The closed right hand of a toy robot is made of two halves. This one faces the forearm; the palm half, with thumb and fingers, covers it.

All from the elbow axis and the hand's flat joint plane, mm:
- The hand spans 47 to 89 below the elbow and is about 33 front to back at its widest.
- Two posts on the forearm, 5.1 thick, point at the hand at 64 and 75 below the elbow and end 6 from the joint plane.
- Screws, 2.6 thick, enter from the palm, cross this half and tap into those posts.
- The forearm's own parting plane is 8.5 from the joint plane; its hollow there is over 30 wide at 68 below the elbow.
- A child may pull 15 N sideways at the hand's lower end. The hand must not turn on its mount.

Make 120,000 a year, in dark colour that cannot rub off.

Two posts 11 mm apart can stop the hand from turning, if this half fits them closely. I give it two tubes, 8 mm across, with 5.4 mm sockets that slip over the 5.1 mm posts. Each socket ends in a floor 6 mm from the joint plane with a 2.9 mm hole for the screw. Tightening the screws clamps both halves against the posts. The sockets stop the hand from turning; a sideways pull runs along the screws and puts about 15 × 25 / 11 = 34 N on the lower one.

The rest is a shallow ABS shell with 1.6 mm walls, at most 9 mm deep, just reaching into the forearm's hollow. It is moulded in black. The joint face is flat, without a lip, because posts and screws already align the halves. Everything draws at right angles to that face, so a plain two-plate mould is enough.

The part in build123d (millimetres):

```python
"""Right fist back."""

from bisect import bisect
from functools import cache
from itertools import accumulate
from math import atan2, copysign, cos, dist, hypot, pi, radians, sin, tan
from build123d import *

X = Vector(1, 0, 0)
Z = Vector(0, 0, 1)
SKIN_DRAFT, DRAFT, PIN_DRAFT = 1.5, 0.8, 0.6
BOSS_D = 5.2
CLEAR_D = 2.9
WELL_D = 5.4
SEAT = 1.6
FIST = [(-90, -7, 7, -6, 4, 2.4), (-86, -12, 12, -11, 6.5, 2.5), (-78, -16, 15, -15, 8, 2.7), (-68, -17, 16, -16, 9, 2.7), (-58, -15.5, 15, -14, 9, 2.4), (-46, -11, 11, -9, 7, 2.3)]
FIST_ENDS, FIST_WALL, FIST_SCREWS, FINGER_LINES = (-89, -47), 1.6, (-64, -75), (-7.5, 0, 7.5)
THUMB = ((-9.7, -12.5, -68), 6.5)


def rod(a, b, d, d2=None):
    """A round bar from a to b, d across at a and d2 at b."""
    a, b = Vector(a), Vector(b)
    plane, length = Plane(a, z_dir=b - a), (b - a).length
    return Solid.make_cone(d / 2, d2 / 2, length, plane) if d2 and d2 != d else Solid.make_cylinder(d / 2, length, plane)


def boss(tip, way, d, length, draft=PIN_DRAFT):
    """A boss or a core pin: d across at its tip, and growing by its draft along way."""
    return rod(tip, Vector(tip) + way * length, d, d + 2 * length * tan(radians(draft)))


def slab(way, a, b, size=900):
    """All that lies between a and b along way."""
    plane = Plane(way * a, z_dir=way)
    return Solid.make_box(size, size, b - a, Plane(plane.from_local_coords((-size / 2, -size / 2, 0)), plane.x_dir, way))


def turned(profile, way=Z, at=(0, 0, 0)):
    """A profile of (radius, height[, corner radius]) turned about way; its seam lies aslant, off every parting."""
    plane = Plane(at, z_dir=way)
    out = plane.x_dir * cos(radians(215)) + plane.y_dir * sin(radians(215))
    return Solid.revolve(Face(Plane(at, out, out.cross(way)) * outline(profile)), 360, Axis(at, way))


def outline(points, inset=0.0, smooth=False):
    """A closed outline through (u, v) or (u, v, corner radius), drawn in by inset; smooth: one curve through them."""
    ps, n = [Vector(*p[:2]) for p in points], len(points)
    hand = copysign(1, sum(a.cross(b).Z for a, b in zip(ps, ps[1:] + ps[:1])))
    ways = [(ps[(k + 1) % n] - ps[k]).normalized() for k in range(n)]
    if smooth:
        return Wire([Edge.make_spline([p + Z.cross(ways[k - 1] + ways[k]).normalized() * hand * inset for k, p in enumerate(ps)], periodic=True)])
    corners = []
    for k, p in enumerate(ps):
        a, b = ways[k - 1], ways[k]
        p, bend = p + Z.cross(a + b) * (hand * inset / (1 + a.dot(b))), atan2(a.cross(b).Z, a.dot(b))
        if len(points[k]) < 3:
            corners.append((p,))
            continue
        r = max(points[k][2] - inset * copysign(1, bend * hand), 0.2)
        leg = r * tan(abs(bend) / 2)
        corners.append((p - a * leg, p + (b - a).normalized() * r * (1 / cos(bend / 2) - 1), p + b * leg))
    edges = []
    for c, following in zip(corners, corners[1:] + corners[:1]):
        edges += [Edge.make_three_point_arc(*c)] if len(c) > 1 else []
        edges += [Edge.make_line(c[-1], following[0])] if (c[-1] - following[0]).length > 1e-6 else []
    return Wire(edges)


def prism(plane, points, a, b, draft=0.0, inset=0.0, smooth=False):
    """The outline at a along the plane's normal, drawn on to b and narrowing by its draft."""
    first = plane.offset(a) * outline(points, inset, smooth)
    if not draft:
        return Solid.extrude(Face(first), plane.z_dir * (b - a))
    return Solid.make_loft([first, plane.offset(b) * outline(points, inset + abs(b - a) * tan(radians(draft)), smooth)], ruled=True)


def along_x(points, x0, x1, draft=0.0, inset=0.0, smooth=False):
    return prism(Plane.YZ, points, x0, x1, draft, inset, smooth)


def rect(u0, u1, v0, v1, r=None):
    return [(u, v, r) if r else (u, v) for u, v in ((u0, v0), (u1, v0), (u1, v1), (u0, v1))]


def one(shape):
    """The solid that a boolean leaves."""
    return max(shape.solids(), key=lambda s: s.volume)


def common(shape, *others):
    """What the shapes share."""
    for other in others:
        solids = shape.intersect(other).solids()
        shape = solids[0] if len(solids) == 1 else Compound(list(solids))
    return shape


def arch(x, y0, y1, high, n, way):
    """Half a section at x: y0 to y1 wide on the parting, rising to high; n is 2 for an ellipse and more for a fuller one. It leans in by the draft."""
    y, half = (y0 + y1) / 2, (y1 - y0) / 2
    lean = min(tan(radians(SKIN_DRAFT)) * abs(high), half / 2)
    turns = [k * pi / 120 for k in range(121)]
    rise = [abs(sin(t)) ** (2 / n) if 0 < k < 120 else 0 for k, t in enumerate(turns)]
    fine = [(y + (half - lean * r) * copysign(abs(cos(t)) ** (2 / n), cos(t)), high * r) for t, r in zip(turns, rise)]
    run = [0, *accumulate(dist(a, b) for a, b in zip(fine, fine[1:]))]
    spots = [(bisect(run, s := run[-1] * k / 12) - 1, s) for k in range(1, 12)]
    inner = [[a + (b - a) * (s - run[i]) / (run[i + 1] - run[i]) for a, b in zip(fine[i], fine[i + 1])] for i, s in spots]
    step = run[-1] / 12
    return [Vector(x, *p) for p in (fine[0], *inner, fine[-1])], [Vector(0, -lean, w * high).normalized() * step for w in (1, -1)]


def row_curve(row, side, past):
    """One side of a row with a skirt past the parting (side 1 or -1), or both sides as one curve (side 0)."""
    x, y0, y1, z0, z1, n0, n1 = row
    if not side:
        above, below = arch(x, y0, y1, z1, n1, 1)[0], arch(x, y0, y1, z0, n0, -1)[0][::-1]
        return Wire([Edge.make_spline(below[5:-1] + above[:-1] + below[:5], periodic=True, parameters=list(range(25)))])
    points, (leave, arrive) = arch(x, y0, y1, z1 if side > 0 else z0, n1 if side > 0 else n0, side)
    points = [points[0] - leave * past, *points, points[-1] + arrive * past]
    curve = Edge.make_spline(points, [leave, arrive], parameters=[-past, *range(13), 12 + past], scale=False)
    return Wire([curve, Edge.make_line(points[-1], points[0])])


def even(rows, count):
    """Rows at even steps, on curves that pass through the given ones and never overshoot them."""
    steps = [hypot(b[0] - a[0], max(abs(v - u) for u, v in zip(a[1:5], b[1:5]))) for a, b in zip(rows, rows[1:])]
    rates = [[(v - u) / h for u, v in zip(a, b)] for a, b, h in zip(rows, rows[1:], steps)]
    slopes = [rates[0], *([2 * p * q / (p + q) if p * q > 0 else 0 for p, q in zip(a, b)] for a, b in zip(rates, rates[1:])), rates[-1]]
    out = []
    for i in range(count):
        s, k = i * sum(steps) / (count - 1), 0
        while k < len(steps) - 1 and s > steps[k]:
            s, k = s - steps[k], k + 1
        t, h = s / steps[k], steps[k]
        out.append([(1 + 2 * t) * (1 - t) ** 2 * a + t * (1 - t) ** 2 * h * p + t * t * (3 - 2 * t) * b + t * t * (t - 1) * h * q
                    for a, b, p, q in zip(rows[k], rows[k + 1], slopes[k], slopes[k + 1])])
    return out


def body(rows, at, wall=0.0, side=0, count=13):
    """A smooth solid along at's X through rows (x, y0, y1, z0, z1, n below, n above), its skin set in by wall. Half bodies reach a little past the parting, z = 0."""
    rows = even(rows, count)
    sections = []
    for k, row in enumerate(rows):
        a, b = rows[max(k - 1, 0)], rows[min(k + 1, count - 1)]
        sizes = [row[i] + wall * min(hypot(1, (b[i] - a[i]) / (b[0] - a[0])), 2.5) * (1 if i % 2 else -1) for i in range(1, 5)]
        sections.append(at * row_curve((row[0], *sizes, *row[5:]), side, 1.3 + wall / 8))
    return Solid.make_loft(sections)


def limb(rows, wall=0.0, side=0, count=13):
    """An upright body that parts at x = 0, through rows (z, front y, back y, inner x, outer x, n)."""
    return body([(z, -back, -front, inner, outer, *(n if isinstance(n, tuple) else (n, n))) for z, front, back, inner, outer, n in rows], Plane((0, 0, 0), Z, X), wall, side, count)


def between(way, axis, low, high):
    """All between low and high along axis, narrowing along way by the draft: it closes a half shell's ends."""
    drop = tan(radians(DRAFT))
    return prism(Plane((0, 0, 0), way, way.cross(axis)), [(-25, low - 25 * drop), (80, low + 80 * drop), (80, high - 80 * drop), (-25, high + 25 * drop)], -450, 450)


def well(tip, way, length=60, d=WELL_D):
    """The tube that carries a recessed screw to its boss."""
    return boss(tip, way, d + 2.4, length)


def well_bore(tip, way, length=60, d=WELL_D, hole=CLEAR_D, seat=SEAT):
    return turned([(0, -0.2), (hole / 2, -0.2), (hole / 2, seat), (d / 2, seat), (d / 2 + length * tan(radians(PIN_DRAFT)), seat + length), (0, seat + length)], way, tip)


def cut(*tools):
    """Takes these shapes from the piece that is being built."""
    add(list(tools), mode=Mode.SUBTRACT)


@cache
def fist_skin(wall, side):
    """Origin in the fist's own seam."""
    low, high = FIST_ENDS
    shape = common(limb(FIST, wall, side, 11), between(X * side, Z, low + wall, high + 3 * wall))
    (x, y, z), r = THUMB
    return one(shape.fuse(turned([(0, wall - r), (r - wall - 0.1, wall - r, r - wall - 0.3), (r - wall + 0.2, 0.6 + wall / 8 - x), (0, 0.6 + wall / 8 - x)], X, (x, y, z)))) if side < 0 else shape


@cache
def fist_half(side):
    """Side -1 is the palm with thumb and fingers, 1 the back; two screws hold both on the forearm's bosses."""
    way = X * side
    tubes = [well((0, 0, z), way) if side < 0 else boss((0, 0, z), way, 8, 20) for z in FIST_SCREWS]
    with BuildPart() as part:
        add(common(fist_skin(0, side), slab(way, 0, 40)))
        cut(fist_skin(FIST_WALL, side).cut(*tubes))
        if side < 0:
            cut(*Compound([along_x(rect(y - 0.4, y + 0.4, -95, -79), 1, -30, -DRAFT) for y in FINGER_LINES]).cut(limb(FIST, 0.6, side, 11)).solids())
            cut(*(well_bore((0, 0, z), way) for z in FIST_SCREWS))
        else:
            cut(*(well_bore((0, 0, z), way, 20, BOSS_D + 0.2, CLEAR_D, 6) for z in FIST_SCREWS))
    return part.part


result = mirror(fist_half(1), Plane.YZ)
```
